- Backs a crushable cup that stops a robot's upper arm when it overruns at the shoulder.
- Datum: the housing's machined face. The post stands in a blind bore in it, Ø40 and 55 mm deep, and has to stay there for good.
- The cup is Ø27 with a flat back. One M6 screw on its axis holds it, parallel to the face and 16 mm above it. The screw reaches 10 mm into the post.
- The cup folds at about 28 kN, after a first peak of 46 kN, along its axis. It is then replaced; the post isn't.
- The arm sweeps past 32 mm above the face.
- Outdoors of the seals: grit and mist.
- Yearly need: 150.

The post must stay straight while the cup folds. The first peak, 46 kN at 16 mm above the face, makes 736 N·m; at Ø40 that is about 117 MPa, and about 130 where the flat for the cup weakens the section. C45 bears this well below its yield.

It is turned to Ø40.04, a press fit over the full 55 mm, so no screw has to hold it against the blow. A 0.6 mm chamfer leads it in. A plain round post would shut the air into its blind bore: squeezed from 55 mm to the last 0.5 mm, that air would push back with up to 14 kN, and could keep the post from going home. So a vent flat, 0.5 mm deep, runs along the whole 55 mm and 2 mm past the face, a quarter turn from the cup's flat, where the blow doesn't press. Once the post is in, sealant closes the vent's mouth against the mist.

It stands 30 mm high, 2 mm under the passing arm. A flat 6 mm deep is milled on one side. Its chord is 28.6 mm, so the Ø27 cup bears over its whole back. The flat starts 2 mm above the face, just below the cup's edge, and leaves the section at the socket whole but for the vent, which costs it next to no strength there. The M6 thread is 13 mm deep. The post is blackened and oiled against rust. The black layer alone hardly helps in mist, so the oil has to be renewed.

The part in build123d (millimetres):

```python
"""Shoulder stop post."""

import math
from typing import NamedTuple
from build123d import *

X = Vector(1, 0, 0)
Y = Vector(0, 1, 0)
Z = Vector(0, 0, 1)
LEAD_IN = 0.6
CUTTER_R = 31.5  # corners that the face mill leaves
PITCH = {3: 0.5, 4: 0.7, 5: 0.8, 6: 1, 8: 1.25, 10: 1.5, 12: 1.75}
TAP_DRILL = {3: 2.5, 4: 3.3, 5: 4.2, 6: 5, 8: 6.8, 10: 8.5, 12: 10.2}
POSTS = {"Stop post": (32, 50, 30), "Shoulder stop post": (40, 55, 30), "Long stop post": (40, 60, 57)}  # diameter, depth of its socket, height over the face
POST_PRESS = 0.04
POST_FLAT = 6
POST_VENT = 0.5  # depth of the flat that lets the air out of the socket
POST_WAIST = 25
CUP_HEIGHT = 16


def frame(origin, z_dir, x_dir=X):
    return Plane(origin=origin, x_dir=x_dir, z_dir=z_dir)


def polar(radius, angle):
    return radius * math.cos(math.radians(angle)), radius * math.sin(math.radians(angle))


def corners(width, height, at=(0, 0)):
    return [(at[0] + a * width / 2, at[1] + b * height / 2) for a, b in ((-1, -1), (1, -1), (1, 1), (-1, 1))]


def rounded(width, height, radius, at=(0, 0)):
    return [(x, y, radius) for x, y in corners(width - 2 * radius, height - 2 * radius, at)]


def contour(circles, inset=0):
    """The outline that a belt takes round the circles, moved inward by inset."""
    wheels = [(Vector(x, y), r - inset) for x, y, r in circles]
    if len(wheels) == 1:
        return Wire.make_circle(wheels[0][1], Plane(wheels[0][0]))
    spans = list(zip(wheels, wheels[1:] + wheels[:1]))
    normals = [math.degrees(math.atan2((q - p).Y, (q - p).X) - math.acos((r - s) / (q - p).length)) for (p, r), (q, s) in spans]
    edges = []
    for k, ((p, r), (q, s)) in enumerate(spans):
        come, go = normals[k - 1], normals[k]
        sweep = (go - come) % 360 if r > 0 else -((come - go) % 360)
        if 1e-6 < abs(sweep) < 359.999:
            edges.append(Edge.make_three_point_arc(*(p + Vector(polar(r, come + sweep * t)) for t in (0, 0.5, 1))))
        edges.append(Edge.make_line(p + Vector(polar(r, go)), q + Vector(polar(s, go))))
    return Wire(edges)


def lathe(points, plane=Plane.XY):
    """A body of revolution about the plane's z, from (radius, z)."""
    return plane * Solid.revolve(Face(Wire.make_polygon([(r, 0, z) for r, z, *_ in points])), 360, Axis.Z)


def chamfered(points):
    """A turned section (radius, z, chamfer) with its chamfers drawn out."""
    out = []
    for k, (r, z, *size) in enumerate(points):
        if not size:
            out.append((r, z))
            continue
        for other in (points[k - 1], points[(k + 1) % len(points)]):
            step = (Vector(*other[:2]) - Vector(r, z)).normalized() * size[0]
            out.append((r + step.X, z + step.Y))
    return out


class Cut(NamedTuple):
    """One machined feature. axis points out of the work, toward the spindle."""
    kind: str
    name: str
    at: list
    axis: Vector
    size: object
    depth: float
    more: object = None


def faced(name, plane, width, height, rise=6, radius=CUTTER_R):
    return Cut("face", name, [plane.origin], plane.z_dir, (width, height, radius), rise, plane)


def tapped(name, at, axis, thread, depth):
    return Cut("tap", name, at, axis, thread, depth)


def pilot_of(cut):
    """Diameter and full depth of the drill that makes or opens a hole."""
    if cut.kind == "tap":
        return TAP_DRILL[cut.size], cut.depth + 2 * PITCH[cut.size]
    return (round(cut.size - 0.2, 1), cut.depth + 1) if cut.kind == "ream" else (cut.size, cut.depth)


POINT, JIG_POINT = (math.tan(math.radians(90 - angle / 2)) for angle in (140, 118))  # height of a drill's point, by its radius: on the mill and on the drill press


def cutter(cut):
    """The room that a machined feature takes, as solids."""
    if cut.kind == "face":
        return [Solid.extrude(cut.more * Face(contour(rounded(*cut.size))), cut.axis * cut.depth)]
    r = cut.size / 2
    if cut.kind == "notch":
        return [Solid.extrude(frame(cut.at[0], cut.axis, cut.more) * Face(contour([(0, 0, r), (cut.size, 0, r)])), -cut.axis * cut.depth)]
    if cut.kind == "step":
        section = [(r, -cut.depth), (cut.more / 2, -cut.depth), (cut.more / 2, 0), (r, 0)]
    elif cut.kind == "spot":
        section = [(0, 0), (r, 0), (r, cut.depth), (0, cut.depth)]
    elif cut.kind in ("bore", "back"):
        section = [(0, -cut.depth), (r, -cut.depth), (r, 0), (0, 0)]
    elif cut.kind == "entry":
        section = [(0, 0), (r + cut.depth, 0), (r, cut.depth), (0, cut.depth)]
    elif cut.kind == "seat":
        section = [(0, -cut.depth), (r, -cut.depth), (r, -LEAD_IN), (r + LEAD_IN, 0), (0, 0)]
    else:
        d, depth = pilot_of(cut)
        step = [(d / 2, -cut.depth), (r, -cut.depth)] if cut.kind != "drill" else []
        section = [(0, -depth - d / 2 * (cut.more or POINT)), (d / 2, -depth), *step, (r, 0), (0, 0)]
    return [lathe(section, Plane(origin=p, z_dir=cut.axis)) for p in cut.at]


def machine(cuts):
    """Takes the features from the part that is being built."""
    for cut in cuts:
        if cut.kind == "face":
            add(cutter(cut), mode=Mode.SUBTRACT)
    for kinds in (("bore", "seat", "step", "back"), ("spot", "notch", "entry"), ("drill", "ream", "tap")):
        if rooms := [room for cut in cuts if cut.kind in kinds for room in cutter(cut)]:
            add(rooms, mode=Mode.SUBTRACT)


def post(name):
    d, depth, height = POSTS[name]
    r, waist = (d + POST_PRESS) / 2, POST_WAIST / 2
    top = [(r, 1, 0.5), (waist, 1, 6), (waist, height, 1)] if name == "Long stop post" else [(r, height, 1)]
    return [(0, -depth), (r, -depth, LEAD_IN), *top, (0, height)]


def post_cuts(name):
    """The short posts have a flat and a thread for their cups and a vent for their sockets, and the long one a thread for a puller."""
    d, _, height = POSTS[name]
    if name == "Long stop post":
        return [tapped("puller thread", [Z * height], Z, 10, 15)._replace(more=JIG_POINT)]
    flat, vent = X * (d / 2 - POST_FLAT), Y * (d / 2 - POST_VENT)
    return [faced("flat", frame(flat + Z * (2 + CUTTER_R + 0.5), X, Z), 2 * CUTTER_R + 1, 110, POST_FLAT + 1), tapped("cup screw", [flat + Z * CUP_HEIGHT], X, 6, 13),
            faced("vent flat", frame(vent + Z * (2 - CUTTER_R - 0.5), Y, Z), 2 * CUTTER_R + 1, 110)]  # from below the foot to 2 over the face


section = post("Shoulder stop post")
cuts = post_cuts("Shoulder stop post")

with BuildPart() as piece:
    with BuildSketch(Plane.XZ):
        Polygon(*chamfered(section), align=None)
    revolve(axis=Axis.Z)
    machine(cuts)

result = piece.part
```
